A helicopter's tail gearbox sits inside its tubular boom. The tail rotor's shaft comes out sideways and needs its outer bearing held and sealed. Distances are in mm from the boom's centre, along that shaft.

- The gearbox's face is at 48, with a 46 mm bore and four M4 threads on a 58 mm circle.
- The boom's skin is at 65, with a round 70 mm opening.
- Bearing 6002 (15 x 32 x 9) has its inner face at 70, against a 19 mm shaft shoulder. A 15 x 26 x 7 seal goes outside it.
- A 3 mm sheet bracket with a 48.6 mm hole lies flat at 70, under two of the screws.
- Beyond 105 the pitch control slides.
- Rotor and gear pull the shaft outward with up to 280 N at 4,800 rpm.
- Grease inside, rain outside. 15 a year.

Bearing and bracket both need their seats outside the boom's skin. The housing therefore stands on the gearbox at 48 and carries its flange face out to 70, 5 mm beyond the skin. At 68 mm across it passes the 70 mm opening with 1 mm all round.

All surfaces are concentric, so it is turned from 6061 bar. A 45.97 mm spigot, 3 mm long, centres it in the gearbox.

The pull is outward, so the bearing's seat is open toward the gearbox and closed outside by a lip with a 23 mm bore. The load goes from the outer ring into solid metal, then to four M4 screws at 70 N each. No retaining ring is needed.

The seal's 26 mm bore lies beyond the lip, from 81 to 88. The nose round both is 48 mm across, so the bracket slips over it. Inboard of the bearing the bore opens to 34 mm, so the bearing passes freely to its seat.

CAD program (OpenSCAD, mm):

```openscad
// Tail housing.

$fn = 96;
eps = 0.01;

CLEAR_M4 = 4.5;  // ISO 273
SEAT = -0.01;

TAIL_CASE = 48;
HOUSING_CIRCLE = 58;
TAIL_PINION_BACK = 45;
HOUSING_FACE = 70;
HOUSING_END = 88;

function side(start, rows) = [
    for (i = [0 : len(rows) - 1])
        let (r = rows[i][0] / 2, begin = i == 0 ? start : rows[i - 1][1])
            each [[r, begin], [r, rows[i][1]]]
];

function reversed(list) = [for (i = [len(list) - 1 : -1 : 0]) list[i]];

// Half section of a turned piece along z. Each step is [diameter, z of its end]; corners are broken by edge.
module stepped(start, outside, inside, edge = 0.5) {
    outline = concat(side(start, outside), reversed(side(start, inside)));
    n = len(outline);
    polygon([
        for (i = [0 : n - 1])
            let (
                a = outline[(i + n - 1) % n],
                b = outline[i],
                c = outline[(i + 1) % n],
                cut = min(edge, norm(a - b) / 3, norm(c - b) / 3),
                proud = cross(b - a, c - b) > 0
            )
            each proud
                ? [b + (a - b) / norm(a - b) * cut, b + (c - b) / norm(c - b) * cut]
                : [b]
    ]);
}

module ring(d, count, z = 0, start = 0) {
    for (k = [0 : count - 1])
        rotate([0, 0, start + 360 * k / count])
            translate([d / 2, 0, z])
                children();
}

module hole(d, depth) {
    translate([0, 0, -depth])
        cylinder(d = d, h = depth + eps);
}

difference() {
    rotate_extrude()
        stepped(TAIL_PINION_BACK,
                [[45.97, TAIL_CASE], [HOUSING_CIRCLE + 10, HOUSING_FACE], [48, HOUSING_END]],
                [[34, HOUSING_FACE - 1], [32 + SEAT, HOUSING_FACE + 9], [23, HOUSING_END - 7], [26, HOUSING_END]]);
    ring(HOUSING_CIRCLE, 4, HOUSING_FACE, 45)
        hole(CLEAR_M4, HOUSING_FACE);
}
```
